A robot's battery pack lies in a bay that is open below and closed by a screwed cover. The pack must not rattle when the robot bumps over thresholds. Positions are from the pack's centre.

- Pack: 135 × 38 × 38 mm, 0.4 kg, in a soft sleeve. Its long upper edges are rounded by 8 mm.
- Gap between the pack's top and the bay's flat ceiling: 2 mm, with the cover on.
- Screw tips come 0.9 mm through the ceiling 64 mm to the right and 58 mm to the left, both 17.5 mm forward. Keep clear of them.
- The pack is pushed in from below and changed perhaps once in the robot's life. The part should stay in the bay.
- Warmth from charging, no moisture.
- 300,000 a year.

A pack that weighs 4 N needs only a light, lasting push against the cover. Foam gives it and evens out the tolerances of pack and bay. A plain rectangle, cut from sheet on a die, is enough.

Sheet of 3 mm fills the 2 mm gap and is pressed by a third, so it still pushes if the gap is a few tenths larger.

The pack's rounded edges leave a flat top 38 − 2 × 8 = 22 mm wide. The pad is 20 mm wide, so all of it bears. It is 100 mm long, which supports the pack over most of its length and ends 8 mm short of the nearer screw tip. Its corners are rounded by 2 mm.

It is glued to the ceiling, where it stays when the pack is changed.

The model, in CadQuery:

```python
"""Battery pad, not yet pressed. The origin is the middle of its underside, 18 mm above the pack's centre."""

import cadquery as cq

result = cq.Workplane("XY").rect(100, 20).extrude(3).edges("|Z").fillet(2)
```
